- Lower half of a robotic mower's sealed chassis; 50,000 a year. Hosed (IP56); lifted by hand at the tail, 12.3 kg.
- Datum: ground under the rear axle; x aft, z up, mm.
- Lid: joint z 156, 4 × 4 sponge cord, 16 screws.
- Axle housings: faces y ±130, axis z 114, Ø56 gearmotor flange with O-ring, screws (±36, ±22).
- Casters: x −378, y ±90; Ø10 bushes at z 124 and 149; sealed caps, screws ±14 on the diagonal that runs aft and outward.
- Cutter, axis x −200, blade circle Ø200: Ø132 free to z 140, hole Ø80. From axis: clamp screws (±41.15, ±41.15), Ø8 rods (54, ±62), 19 × 6 bearing (53, 0), bridge feet (75, ±40) at z 165.
- Battery 44 × 100 × 72, from below, centre x 52, base z 77; Ø14 plug x 62; screwed hatch.
- Drive board: centre x −12, z 165; screws (−50, ±64), (50, ±44).
- Heat sink: Ø34.6 pedestal, x −360, face z 124; screws (±24, ±22.4).
- Speaker: Ø36, (−337, 68).

One watertight piece has to hold wheel drives, casters and cutter in line, so I mould it in PC-ABS, which is tough and keeps its shape. Walls are 4 mm.

The mould opens vertically. Cutter well, battery bay and the tall towers under bridge and drive board are therefore hollow and open to the ground, which keeps the walls even and the inside dry. Only the axle seats need slides.

The rim has a flange 8 mm wide and 6 deep. Its groove is 2.8 deep, so the 4 mm cord is squeezed by 30%. The screws stand outside the groove, where a leak past them stays outdoors. Without ears, all their bosses but the two at the handle's cheeks overlap the flange's edge by only 0.3 mm and hang on a neck 3.3 mm wide, which twists off at about 0.3 Nm, while driving a 4.2 mm screw takes about 1 Nm. Each of these fourteen therefore has an ear 9 mm wide and 6 deep, from the flange to the screw's middle, which holds about 4 Nm.

The left guide rod is pressed into a round socket. The right one stands in a slot with 0.7 mm of float each way, since two fixed rods would pinch the cutter's slide. Bushes and lead bearing sit on crush ribs, which take up moulding scatter.

Two cheeks, 4.6 thick and 100 apart, carry a hollow handle bar behind the battery. It lies 214 mm from a blade circle of 100 mm radius.

The part in CadQuery (millimetres):

```python
"""Tub."""

import math
from functools import cache
import cadquery as cq

WALL = 3
CHASSIS_WALL = 4
RIB = 2
PRESS = 0.08  # interference of metal in plastic
DRAFT = 1
BOSS_DRAFT = 0.6
CHASSIS_COVE = CHASSIS_WALL / 2
LARGE, MEDIUM, SMALL = 4.2, 3.5, 2.9  # thread-forming screws
PILOT = {LARGE: 3.3, MEDIUM: 2.8, SMALL: 2.3}
BOSS = {LARGE: 8.6, MEDIUM: 7.2, SMALL: 6.2}
AXLE_Z = 114
CASTER_X, CASTER_Y, TRAIL = -363, 90, 15  # middle of the caster wheels, and how far they trail behind their swivels
SWIVEL_X = CASTER_X - TRAIL
TUB = [(-408, 118, 38), (-350, 118, 30), (-320, 140, 30), (-165, 140, 30), (-125, 118, 30), (90, 118, 25)]  # half outline at the rim
RIM_Z = 156
FLANGE_W = 8
FLANGE_H = 6
TUB_DRAFT = 1.5
NOSE_Z, BELLY_Z, SUMP_Z = 124, 106, 74
TUB_FLOOR = [(-440, NOSE_Z, 0), (-312, NOSE_Z, 8), (-296, BELLY_Z, 8), (-82, BELLY_Z, 8), (-64, SUMP_Z, 8), (120, SUMP_Z, 0)]
GROOVE = (0.6, 5.4, 2.8)
LID_SCREWS = [(-420.5, 80), (-362, 130.5), (-300, 152.5), (-240, 152.5), (-180, 152.5), (-68, 130.5), (62, 130.5), (102.5, 50)]
LID_EAR = (9, 6)  # width of the ears that tie the lid screws' bosses to the flange, and their reach inward from the screw
FLOOR_RIBS = [((-300, 45), (-262, 45)), ((-300, 100), (-84, 100)), ((-200, 69), (-200, 137)), ((-255, 42), (-255, 137)), ((-132, 16), (-84, 16))]
CABLE_POSTS = [(x, y) for x in (-255, -200) for y in (100, 116)]
HANDLE_X, HANDLE_Z, HANDLE_HALF = (114, 126), (80, 102), 50  # a bar behind the tub, 214 from the blades
CHEEK_T, CHEEK_TOP = 4.6, 108.5  # the webs that carry it, and x at which they end on the rim
SPEAKER, SPEAKER_D = (-337, 68), 36
BUSH_D = 10
BUSH_FLANGE = (15, 1)
CASTER_TOWER_D = 17
CASTER_TOWER_Z = 149
CASTER_BOSS_Z = 146
CASTER_PINS_MEET = (NOSE_Z + CASTER_TOWER_Z) / 2
TOWER_SEAL, TOWER_SEAL_Z = (16.5, 1.5), 147.4
SEAL_LEAD, SEAL_LEAD_ANGLE = 1.2, 18  # lead-in for the O-ring on the tower and in its cap, ISO 3601-2
BATTERY = (44, 100, 72)
BATTERY_AT = (52, 0)
BAY_TOP = 152
BAY_HOLE = (62, 0)
BAY_HOLE_D = 14
BATTERY_KEY = 5  # the flat that clocks the connector in the tub and in the pack
HATCH_SCREWS = [(side * x, y) for x, y in ((16, -62), (30, 0), (16, 62)) for side in (-1, 1)]
SEAT_Y, SEAT_D, SEAT_SCREWS = 130, 65, [(x, y) for x in (-36, 36) for y in (-22, 22)]
GEARBOX_FLANGE = (56, 4)
DISC_X = -200
STROKE = 40
CUTTER_WELL_D, CUTTER_WELL_Z, CUTTER_HOLE_D = 132, 140, 80
SLEEVE_Z = 158
CLAMP_SCREW_R = 58.2
RODS, ROD_D, ROD_Z = [(54, -62), (54, 62)], 8, (BELLY_Z + CHASSIS_WALL, 230)
ROD_FLOAT = 0.7  # the right rod stands in slots and finds its own distance from the left one, so far each way
LEGS, LEG_Z = [(75, -40), (75, 40)], 165
LEAD_X = 53
LEAD_BEARING = (6, 19, 6)
LEAD_FOOT = CUTTER_WELL_Z + CHASSIS_WALL + 0.5
DRIVE_BOARD_AT = (-12, 0, 165)
DRIVE_SCREWS = [(-50, -64), (-50, 64), (50, -44), (50, 44)]
VISION_BOARD_AT = (-348, 0, 166)
PROCESSOR_AT = (-12, 0)
SINK_AT = (VISION_BOARD_AT[0] + PROCESSOR_AT[0], 0)  # the sink lies under the nose, in the open air: 5.4 K/W, so 68 C at 6 W on a day of 35 C
FIN_PITCH = 11.2
SINK_SCREWS = [(x, side * 2 * FIN_PITCH) for x in (-24, 24) for side in (-1, 1)]
PEDESTAL_D, SINK_SEAL = 34.6, (35, 2)  # it rises through the tub's floor to the processor
HALL_SCREWS = [(-14, 0), (14, 0)]


def tan(degrees):
    return math.tan(math.radians(degrees))


def polar(radius, count, start=0):
    return [(radius * math.cos(a), radius * math.sin(a)) for a in (math.radians(start + 360 * k / count) for k in range(count))]


def both_sides(places):
    return [(p[0], side * p[1], *p[2:]) for p in places for side in (-1, 1)]


def symmetric(half):
    """The whole outline from its +y half, which runs from front to rear."""
    return [(x, -y, *r) for x, y, *r in half] + [c for c in half[::-1] if c[1]]


def oblong(x0, x1, half, radius):
    return symmetric([(x0, half, radius), (x1, half, radius)])


def centred(length, width, radius=0, at=(0, 0)):
    return [(x + at[0], y + at[1], r) for x, y, r in oblong(-length / 2, length / 2, width / 2, radius)]


def about(centre, places):
    return [(centre[0] + p[0], centre[1] + p[1], *p[2:]) for p in places]


def grown(points, by):
    """The corners of an outline whose sides are moved outward."""
    out = []
    for a, b, c in zip(points[-1:] + points[:-1], points, points[1:] + points[:1]):
        u, v = (cq.Vector(q[1] - p[1], p[0] - q[0]).normalized() for p, q in ((a, b), (b, c)))
        shift = (u + v) * (by / (1 + u.dot(v)))
        radius = b[2] if len(b) > 2 else 0
        out.append((b[0] + shift.x, b[1] + shift.y, radius and max(radius + math.copysign(1, u.cross(v).z) * by, 0.3)))
    return out


def outline(corners, z=0, grow=0, plane="XY"):
    """A closed wire of straight sides and rounded corners."""
    corners = grown(corners, grow)
    points, bends = [cq.Vector(x, y) for x, y, _ in corners], []
    for k, (here, (_, _, radius)) in enumerate(zip(points, corners)):
        u, v = (points[k - 1] - here).normalized(), (points[(k + 1) % len(points)] - here).normalized()
        half = u.getAngle(v) / 2
        reach = radius / math.tan(half)
        bends.append((here + u * reach, here + (u + v).normalized() * (radius / math.sin(half) - radius), here + v * reach) if radius else (here,))
    start = bends[-1][-1]
    wire = cq.Workplane(plane).workplane(offset=z).moveTo(start.x, start.y)
    for bend in bends:
        wire = wire.lineTo(bend[0].x, bend[0].y)
        if len(bend) > 1:
            wire = wire.threePointArc((bend[1].x, bend[1].y), (bend[2].x, bend[2].y))
    return wire.close()


def pad(corners, z0, z1, draft=0, grow=0):
    """An extrusion from z0 to z1 that narrows by its draft on the way."""
    if draft < 0:
        z0, z1, draft, grow = z1, z0, -draft, grow - abs(z1 - z0) * tan(draft)
    base = outline(corners, z0, grow)
    if not draft or z1 > z0:
        return base.extrude(z1 - z0, taper=draft)
    root = base.val()
    tip = root.offset2D(-abs(z1 - z0) * tan(draft), "intersection")[0]
    return cq.Workplane(obj=cq.Solid.makeLoft([root, tip.moved(cq.Location(cq.Vector(0, 0, z1 - z0)))]))


def across(corners, half=300, grow=0):
    """A side profile of (x, z, radius), extruded across the mower."""
    return outline(corners, -half, grow, "XZ").extrude(2 * half)


def placed(solid, places, frame):
    """A copy of the solid at each place in the frame."""
    return cq.Workplane().newObject([solid.val().moved(frame * cq.Location(cq.Vector(*place))) for place in places])


def turned(profile, places=((0, 0),), frame=cq.Location()):
    """A revolved profile at each place."""
    return placed(outline(profile, plane="XZ").revolve(360, (0, 0), (0, 1)), places, frame)


def pins(places, z0, z1, d, draft=0, frame=cq.Location()):
    """Round posts or holes, d across at z0, that narrow by their draft toward z1."""
    return turned([(0, z0), (d / 2, z0), (d / 2 - abs(z1 - z0) * tan(draft), z1), (0, z1)], places, frame)


def tube(bore, outside, z0, z1, places=((0, 0),), draft=0):
    """A ring whose wall thins by its draft toward z1."""
    lean = abs(z1 - z0) * tan(draft)
    return turned([(bore / 2, z0), (outside / 2, z0), (outside / 2 - lean, z1), (bore / 2 + lean, z1)], places)


def bosses(places, mouth, root, size, frame=cq.Location()):
    return pins(places, mouth, root, BOSS[size], -BOSS_DRAFT, frame)


def pilots(places, mouth, floor, size, frame=cq.Location()):
    """Cored holes for thread-forming screws, with a lead-in."""
    r, lead = PILOT[size] / 2, math.copysign(0.5, floor - mouth)
    return turned([(0, mouth - lead), (r + 0.8, mouth - lead), (r, mouth + lead), (r - abs(floor - mouth) * tan(0.55), floor), (0, floor)], places, frame)


def seats(places, mouth, floor, d, frame=cq.Location(), bite=PRESS):
    """Drafted bores with a lead-in and six straight crush ribs, which grip a part d across."""
    r, lead = d / 2, math.copysign(0.6, floor - mouth)
    wide = r + 0.1 + abs(floor - mouth) * tan(BOSS_DRAFT)
    bore = turned([(0, mouth - lead), (wide + 0.6, mouth - lead), (wide, mouth + lead), (r + 0.1, floor), (0, floor)])
    rib = outline([(r + 1, mouth + lead), (r - bite / 2, mouth + 2.5 * lead), (r - bite / 2, floor + lead), (r + 1, floor + lead)], plane="XZ")
    rib = rib.revolve(math.degrees(1 / r), (0, 0), (0, 1))
    for k in range(6):
        bore = bore.cut(rib.rotate((0, 0, 0), (0, 0, 1), 10 + 60 * k))
    return placed(bore, places, frame)


def ribs(lines, root, tip, thick=RIB):
    """Drafted ribs, each between two points."""
    solids = []
    for a, b in lines:
        a, b = cq.Vector(*a), cq.Vector(*b)
        side = cq.Vector(a.y - b.y, b.x - a.x).normalized() * (thick / 2)
        solids.append(pad([(p.x, p.y) for p in (a - side, b - side, b + side, a + side)], root, tip, BOSS_DRAFT).val())
    return cq.Workplane().newObject(solids)


def flatted(d, flat, z0, z1, at=(0, 0)):
    """A round with one flat toward +x."""
    half = math.sqrt((d / 2) ** 2 - flat**2)
    return (
        cq.Workplane("XY", origin=(*at, z0))
        .moveTo(flat, -half)
        .lineTo(flat, half)
        .threePointArc((-d / 2, 0), (flat, -half))
        .close()
        .extrude(z1 - z0)
    )


def flange_root(part, z):
    """The edges at which walls stand on the flat face at z."""
    face = part.faces("|Z").filter(lambda face: abs(face.Center().z - z) < 0.1).val()
    return part.newObject([edge for wire in face.innerWires() for edge in wire.Edges()])


def creases(body):
    """The edges at which the faces of a body meet at an angle."""
    solid = body.val()

    def bent(edge):
        ways = [face.normalAt(edge.positionAt(0.5)) for face in edge.ancestors(solid, "Face").Faces()]
        return ways[0].getAngle(ways[-1]) > math.radians(20)

    return body.edges().filter(bent)


CASTER_SEATS = [cq.Location(cq.Plane((SWIVEL_X, side * CASTER_Y, 0), (side, 1, 0), (0, 0, 1))) for side in (-1, 1)]
AXLES = [cq.Location(cq.Plane((0, side * SEAT_Y, AXLE_Z), (-side, 0, 0), (0, side, 0))) for side in (-1, 1)]
CUTTER = cq.Location(cq.Vector(DISC_X, 0, 0))


def tub_towers():
    """The hollow towers under the bridge and the drive board: place, height of the boss, screw."""
    return [(about((DISC_X, 0), LEGS), LEG_Z, LARGE), (about(DRIVE_BOARD_AT, [p for p in DRIVE_SCREWS[:2]]), DRIVE_BOARD_AT[2], SMALL)]


@cache
def tub_body(inset=0):
    """The tub as one solid, or the room inside it; well, battery bay and towers are open to the ground."""
    well = [(0, 95), (CUTTER_WELL_D / 2 + 1.2 + inset, 95), (CUTTER_WELL_D / 2 + inset, CUTTER_WELL_Z + inset, 1.5 + inset), (0, CUTTER_WELL_Z + inset)]
    body = (
        pad(symmetric(TUB), RIM_Z, 60, TUB_DRAFT, -inset)
        .intersect(across(TUB_FLOOR + [(120, 200, 0), (-440, 200, 0)], grow=-inset))
        .cut(turned(well, frame=CUTTER))
    )
    body = creases(body).filter(lambda edge: edge.positionAt(0.5).z <= RIM_Z - 1).fillet(CHASSIS_COVE + CHASSIS_WALL - inset)
    bay = pad(centred(*BATTERY[:2], 3, BATTERY_AT), BAY_TOP + inset, 65, -BOSS_DRAFT, 0.4 + inset)
    body = body.cut(bay.faces(">Z").edges().fillet(CHASSIS_COVE + inset))
    for places, z, _ in tub_towers():
        r, top = 4 + 0.8 * inset, z - 16 + inset
        body = body.cut(turned([(0, 65), (r + (top - 65) * tan(DRAFT), 65), (r, top, CHASSIS_COVE + inset / 2), (0, top)], places))
    if inset == CHASSIS_WALL:
        roots = creases(body).filter(lambda edge: edge.positionAt(0.5).z <= NOSE_Z)
        body = roots.filter(lambda edge: not TUB_FLOOR[3][0] <= edge.positionAt(0.5).x <= 0).fillet(CHASSIS_COVE)  # on the sump's slope a radius would fill a solid wedge
    return body


def axle_seat():
    """The screw bosses round the collar that takes an axle housing."""
    return (
        cq.Workplane()
        .union(bosses(SEAT_SCREWS, 0, -15, LARGE))
        .union(ribs([((0.7 * x, 0.7 * y), (x, y)) for x, y in SEAT_SCREWS], -15, -1, 2.4))
        .cut(pilots(SEAT_SCREWS, 0, -12.9, LARGE))
    )


def caster_tower():
    deck, root = NOSE_Z + CHASSIS_WALL, (CASTER_TOWER_D + 0.3) / 2
    seat = root - (CASTER_TOWER_Z - SEAL_LEAD - deck + 1) * tan(BOSS_DRAFT)
    return (
        turned([(0, deck - 1), (root, deck - 1), (seat, CASTER_TOWER_Z - SEAL_LEAD, 1), (seat - SEAL_LEAD * tan(SEAL_LEAD_ANGLE), CASTER_TOWER_Z, 0.2), (0, CASTER_TOWER_Z)])
        .union(pins([(0, 0)], deck - 1, TOWER_SEAL_Z - TOWER_SEAL[1] / 2 - 0.05, CASTER_TOWER_D + 2.3, BOSS_DRAFT))
        .union(bosses(HALL_SCREWS, CASTER_BOSS_Z, deck - 1, SMALL))
        .union(ribs([HALL_SCREWS, ((0, -14), (0, 14))], deck - 1, CASTER_BOSS_Z - 0.1))
        .cut(pilots(HALL_SCREWS, CASTER_BOSS_Z, deck, SMALL))
    )


HANDLE_BAR = oblong(*HANDLE_X, HANDLE_HALF + CHEEK_T / 2, 2)


def behind_cheeks():
    """The side profile of the open room over the handle."""
    (front, _), (_, top) = HANDLE_X, HANDLE_Z
    return [(front, top), (200, top), (200, RIM_Z + 10), (CHEEK_TOP, RIM_Z + 10), (CHEEK_TOP, RIM_Z)]


def handle():
    """A hollow bar on two cheeks. The edge of the mower's floating outer shell lies under it, so the hand first raises that shell, whose sensors then stop the disc."""
    (front, back), (low, top), wall = HANDLE_X, HANDLE_Z, TUB[-1][0] - CHASSIS_WALL
    lean = (top - low) * tan(DRAFT)
    cheeks = (
        cq.Workplane()
        .union(ribs([((wall, y), (front + 2, y)) for y in (-HANDLE_HALF, HANDLE_HALF)], RIM_Z, low, CHEEK_T))
        .cut(across(behind_cheeks()))
    )
    bar = pad(HANDLE_BAR, top, low, DRAFT).intersect(
        across([(front + lean, low, 3.5), (back - lean, low, 3.5), (back + 1, top + 1, 0), (front - 1, top + 1, 0)])
    )
    return (
        cheeks.union(bar)
        .cut(pad(HANDLE_BAR, top, low + WALL, DRAFT, -WALL))
        .cut(pins([((front + back) / 2, y) for y in (-40, 0, 40)], low, low + WALL, 3))
    )


def rod_slot():
    """The slot of the right rod: close along x, and long across the mower."""
    return about((DISC_X, 0), centred(ROD_D + 0.1, ROD_D + 0.1 + 2 * ROD_FLOAT, ROD_D / 2 - 0.5, RODS[1]))


def make_tub():
    rim, screws, deck, well = symmetric(TUB), both_sides(LID_SCREWS), NOSE_Z + CHASSIS_WALL, CUTTER_WELL_Z + CHASSIS_WALL
    hatch, board, clamp = about(BATTERY_AT, HATCH_SCREWS), about(DRIVE_BOARD_AT, DRIVE_SCREWS[2:]), polar(CLAMP_SCREW_R, 4, 45)
    sink = about(SINK_AT, SINK_SCREWS)

    room = (
        tub_body(CHASSIS_WALL)
        .cut(ribs([((a[0], side * a[1]), (b[0], side * b[1])) for a, b in FLOOR_RIBS for side in (-1, 1)], BELLY_Z, BELLY_Z + 13, 2.4))
        .cut(pins(both_sides(CABLE_POSTS), BELLY_Z, BELLY_Z + 22, 4, DRAFT))
    )

    flange = pad(rim, RIM_Z, RIM_Z - 2 * FLANGE_H, TUB_DRAFT).union(pad(rim, RIM_Z, RIM_Z - FLANGE_H, TUB_DRAFT, FLANGE_W))
    flange = flange_root(flange, RIM_Z - FLANGE_H).fillet(CHASSIS_COVE)
    flange = flange.cut(pad(rim, RIM_Z, RIM_Z - 2 * FLANGE_H, 0, -CHASSIS_WALL / 2))

    outside = tub_body()
    half = SEAT_D / 2 + 2
    for side, axle in zip((-1, 1), AXLES):
        outside = outside.union(pins([(0, 0)], 0, -15, SEAT_D, -DRAFT, axle))
        collar_root = cq.selectors.BoxSelector(
            (-half, side * (SEAT_Y - 16), AXLE_Z - half), (half, side * (SEAT_Y - 5), AXLE_Z + half), boundingbox=True
        )
        outside = outside.edges(collar_root).fillet(CHASSIS_COVE)
    outside = outside.union(handle())
    cheek_roots = outside.edges().filter(
        lambda edge: edge.Length() > HANDLE_Z[1] - HANDLE_Z[0]
        and TUB[-1][0] - CHASSIS_WALL < edge.Center().x < TUB[-1][0]
        and abs(abs(edge.Center().y) - HANDLE_HALF) < CHEEK_T
    )
    outside = cheek_roots.fillet(CHASSIS_COVE)
    width, reach = LID_EAR
    ears = [((x, y), (x + reach, y) if x < TUB[0][0] else (x, y - math.copysign(reach, y))) for x, y in screws[:-2]]  # the handle's cheeks hold the last two
    outside = (
        outside.union(flange)
        .union(pins(screws, RIM_Z, RIM_Z - 16, BOSS[LARGE] + 1, DRAFT))
        .union(ribs(ears, RIM_Z, RIM_Z - FLANGE_H, width))
        .union(pins(hatch, SUMP_Z + WALL, SUMP_Z, BOSS[MEDIUM], DRAFT))
        .cut(pilots(screws, RIM_Z, RIM_Z - 14, LARGE))
    )

    groove = pad(rim, RIM_Z, RIM_Z - GROOVE[2], DRAFT, GROOVE[1]).cut(pad(rim, RIM_Z, RIM_Z - GROOVE[2], -DRAFT, GROOVE[0]))

    mounts, tower = cq.Workplane(), caster_tower()
    for seat in CASTER_SEATS:
        mounts = mounts.union(cq.Workplane(obj=tower.val().moved(seat)))
    mounts = mounts.union(bosses(clamp, well + 7, well - 1, SMALL, CUTTER))
    foot, low, r = ROD_Z[0] - 1, SLEEVE_Z - BUSH_FLANGE[1] - STROKE, ROD_D / 2 - PRESS / 2
    mounts = (
        mounts.union(turned([(r, foot), (r + 6, foot), (r + 6, ROD_Z[0]), (r + 3.2, ROD_Z[0], CHASSIS_COVE), (r + 3, low), (r + 0.5, low), (r, low - 0.6)], RODS[:1], CUTTER))
        .union(pad(rod_slot(), foot, low, DRAFT, 3))
        .cut(pad(rod_slot(), foot, low))
        .cut(pad(rod_slot(), low, low - 0.6, 40, 0.55))
    )
    r, top = LEAD_BEARING[1] / 2, LEAD_FOOT + LEAD_BEARING[2]
    mounts = mounts.union(turned([(r - 2, well - 1), (r + 2.7, well - 1), (r + 2.5, top), (r - 2, top)], [(LEAD_X, 0)], CUTTER))
    for places, z, size in tub_towers():
        mounts = mounts.union(bosses(places, z, BAY_TOP - 1, size)).cut(pilots(places, z, z - 12.5, size))
    mounts = (
        mounts.union(bosses(board, DRIVE_BOARD_AT[2], BAY_TOP + 1, SMALL))
        .cut(pilots(board, DRIVE_BOARD_AT[2], BAY_TOP + CHASSIS_WALL + 0.2, SMALL))
        .union(bosses(hatch, SUMP_Z + 12.5, SUMP_Z + 1, MEDIUM))
        .union(bosses(sink, NOSE_Z + 12.5, deck - 1, MEDIUM))
        .union(tube(SPEAKER_D + 0.1, SPEAKER_D + 4.5, deck - 1, deck + 4, [SPEAKER], DRAFT))
    )

    openings = cq.Workplane()
    r = GEARBOX_FLANGE[0] / 2 + 0.1
    for axle in AXLES:
        openings = openings.union(turned([(0, 1), (r + 2.8, 1), (r + 2.8, -1.5), (r + 0.5, -1.5), (r, -2), (r, -5), (r - 0.15, -19), (0, -19)], frame=axle))
    for mouth in (NOSE_Z, CASTER_TOWER_Z):
        openings = openings.union(seats(both_sides([(SWIVEL_X, CASTER_Y)]), mouth, CASTER_PINS_MEET, BUSH_D))
    r, (bore, cord) = PEDESTAL_D / 2 + 0.3, SINK_SEAL
    openings = (
        openings.union(seats([(LEAD_X, 0)], LEAD_FOOT + LEAD_BEARING[2], LEAD_FOOT, LEAD_BEARING[1], CUTTER))
        .union(pins([(DISC_X, 0)], CUTTER_WELL_Z - 1, well + 1, CUTTER_HOLE_D))
        .union(flatted(BAY_HOLE_D, BATTERY_KEY + 0.1, BAY_TOP - 1, BAY_TOP + 5, BAY_HOLE))
        .union(turned([(0, NOSE_Z - 1), (bore / 2 + 1.45 * cord, NOSE_Z - 1), (bore / 2 + 1.45 * cord, NOSE_Z + 0.75 * cord), (r, NOSE_Z + 0.75 * cord), (r - 0.05, deck + 1), (0, deck + 1)], [SINK_AT]))
        .union(pilots(sink, NOSE_Z, NOSE_Z + 10.5, MEDIUM))
        .union(pins(about(SPEAKER, [(0, 0), *polar(9, 6)]), NOSE_Z - 1, deck + 1, 4))
        .union(pilots(clamp, CUTTER_WELL_Z, well + 5.2, SMALL, CUTTER))
        .union(pilots(hatch, SUMP_Z, SUMP_Z + 10.5, MEDIUM))
    )

    tub, seat = outside, axle_seat()
    for axle in AXLES:
        tub = tub.union(cq.Workplane(obj=seat.val().moved(axle)))
    return tub.cut(room).cut(groove).union(mounts).cut(openings)


result = make_tub()
```
